A bullet camera, 20 mm in diameter and 20 g, looks forward from the foot of a delivery robot's mast. The mast is a 20 x 20 mm slotted profile standing against the robot's front panel, and the fixing is a single M5 slot nut in its right-hand face. Take the mast's centreline at that nut's height as datum.

The camera's axis lies 28 mm to the left, at the same height. It mounts by an M10 stud 8 mm long, with a nut 13 mm across flats behind, and its lead leaves from the back. The panel's face is 10 mm behind the datum. People will catch it with sleeves and bags: allow for a forward pull of 20 N. It lives in rain and in plain sight; 20 are needed a year.

The fixing is on the right and the camera on the left, so the bracket wraps round the mast's front corner: one L in 1.5 mm 5052-H32, 24 mm wide, with a single bend. The short leg lies on the mast's side under the M5 screw. The long one crosses the front and carries the camera in a 10.5 mm hole, 38 mm from the mast's right face.

The long leg stands 1.5 mm off the mast's front, which is what the bend's inside radius needs to clear the corner. Beyond the mast, the camera's nut has about 10 mm of free space beside the profile, and the stud ends 15 mm before the panel, enough for the lead.

A 20 N pull at 38 mm gives 760 N mm. Across the screw hole, the weakest section, that is about 110 MPa, below yield. Before the screw is tight, the camera can be tilted some 5° up or down. Tumbled edges and white powder finish it.

CAD program (CadQuery, mm):

```python
"""Camera bracket. Wraps the mast's corner; the origin is on the mast's right face, at the screw; x points forward, y up and z to the right."""

import cadquery as cq

SHEET = 1.5
CLEAR = {3: 3.4, 4: 4.5, 5: 5.5, 6: 6.6, 8: 9}  # clearance holes, ISO 273
PLAY = 0.5  # of a fitting in a cut and powder-coated hole
RAIL = 20
CLAMP_EDGE = 9
EYE_Y = 28
EYE_STUD = 10
BRACKET_H, BRACKET_OUT = 24, 13


reach = RAIL / 2 + EYE_Y
section = [
    (-CLAMP_EDGE, 0),
    (BRACKET_OUT - SHEET, 0),
    (BRACKET_OUT - SHEET, -reach - BRACKET_H / 2),
    (BRACKET_OUT, -reach - BRACKET_H / 2),
    (BRACKET_OUT, SHEET),
    (-CLAMP_EDGE, SHEET),
]
bracket = (
    cq.Workplane("XZ")
    .polyline(section)
    .close()
    .extrude(BRACKET_H / 2, both=True)
    .edges(cq.selectors.NearestToPointSelector((BRACKET_OUT - SHEET, 0, 0)))
    .fillet(SHEET)
    .edges(cq.selectors.NearestToPointSelector((BRACKET_OUT, 0, SHEET)))
    .fillet(2 * SHEET)
)
screw_hole = cq.Workplane("XY").circle(CLEAR[5] / 2).extrude(SHEET)
eye_hole = (
    cq.Workplane("YZ", origin=(BRACKET_OUT, 0, -reach))
    .circle((EYE_STUD + PLAY) / 2)
    .extrude(-SHEET)
)

result = bracket.cut(screw_hole).cut(eye_hole)
```
